Five kilovolts must be kept between a pin on the axis and the shield round it, across a wall between air and vacuum. The datum is the ledge in the shield on which the part rests; positive is towards vacuum.

- Shield, Kovar: 10.8 mm bore above the ledge, 10 mm hole below.
- Plug insulation, from the air side: 4.83 mm bore. Enter it, reaching at least 13 mm below the datum.
- Pin: 2.4 mm, at full voltage. Its air end must be free to move 0.2 mm sideways.
- Kovar cap, joined to the pin: 5.0 mm bore, rim at 10.6, inner face at 12.6.

Provide at least 9 mm of surface path on each side. Both metal joints must be leak-tight. The cap may push or pull with 27 N. Range: -150 to 450 °C. Order quantity: 1,000 a year.

Alumina suits the voltage, the bake and a brazed seal. The part is 27 mm long and slender, so it is pressed isostatically, machined before firing, and ground only on its seats.

A band of 10.70 mm, 2.5 mm long, rests on the ledge. A 4.90 mm seat enters the cap. After 0.025 mm of metallising each has 0.05 mm of play on the diameter, and the Kovar outside shrinks on.

The air-side nose is 4.4 mm across and 14.4 mm long, which gives about 17.7 mm of surface path. On the vacuum side a tail of 6.2 mm, 7.7 mm long, gives about 9.9 mm. The tail's shoulder also holds the cap's filler ring.

The 2.9 mm bore leaves 0.25 mm round the pin. It is metallised and touches the cap's potential, so that air gap has no field. Roots have radii of 0.2 or 0.3 mm and outer edges are bevelled, since ceramic cracks and chips at sharp corners.

The part in OpenSCAD (millimetres):

```openscad
// Main insulator. Heights are from its air end, NOSE_L below the ledge it rests on; up is towards vacuum.

$fn = 96;

TOOL_R = 0.2;  // at the root of the ground cap seat
PLAY = 0.05;  // for the silver-copper filler, where both pieces grow nearly alike
METALLISING = 0.025;  // Mo-Mn and nickel on the ceramics' seal bands
BREAK = 0.15;  // ceramic edges, and edges that sit in a turned corner
SHIELD_BORE = 10.8;
CAP_BORE = 5;
NOSE_D = 4.4;  // enters the 4.83 bore of the MHV plug's insulation
NOSE_L = 14.4;
SEAL_D = SHIELD_BORE - PLAY - 2 * METALLISING;
SEAL_L = 2.5;
TAIL_D = 6.2;  // its shoulder carries the cap's ring of filler
TAIL_L = 7.7;
CAP_SEAT_D = CAP_BORE - PLAY - 2 * METALLISING;
CAP_SEAT_L = 2.4;
INSULATOR_BORE = 2.9;  // metallised and tied to the pin by the cap, so that the air in it has no field
ROOT_R = 0.3;
INSULATOR_L = NOSE_L + SEAL_L + TAIL_L + CAP_SEAT_L;

seal_to = NOSE_L + SEAL_L;
tail_to = INSULATOR_L - CAP_SEAT_L;

// Points of a quarter circle about [x, z], clockwise from the angle a.
function quarter(x, z, r, a) =
    let (n = ceil($fn / 4))
    [for (i = [0:n]) [x + r * cos(a - 90 * i / n), z + r * sin(a - 90 * i / n)]];

// The half section to revolve, from the air end up and back down the bore.
module half_section() {
    polygon(concat(
        [[NOSE_D / 2 - BREAK, 0], [NOSE_D / 2, BREAK]],
        quarter(NOSE_D / 2 + ROOT_R, NOSE_L - ROOT_R, ROOT_R, 180),
        [[SEAL_D / 2 - BREAK, NOSE_L], [SEAL_D / 2, NOSE_L + BREAK],
         [SEAL_D / 2, seal_to - BREAK], [SEAL_D / 2 - BREAK, seal_to]],
        quarter(TAIL_D / 2 + ROOT_R, seal_to + ROOT_R, ROOT_R, 270),
        [[TAIL_D / 2, tail_to - BREAK], [TAIL_D / 2 - BREAK, tail_to]],
        quarter(CAP_SEAT_D / 2 + TOOL_R, tail_to + TOOL_R, TOOL_R, 270),
        [[CAP_SEAT_D / 2, INSULATOR_L - BREAK], [CAP_SEAT_D / 2 - BREAK, INSULATOR_L]],
        [[INSULATOR_BORE / 2, INSULATOR_L], [INSULATOR_BORE / 2, 0]]
    ));
}

module insulator() {
    rotate_extrude() half_section();
}

insulator();
```
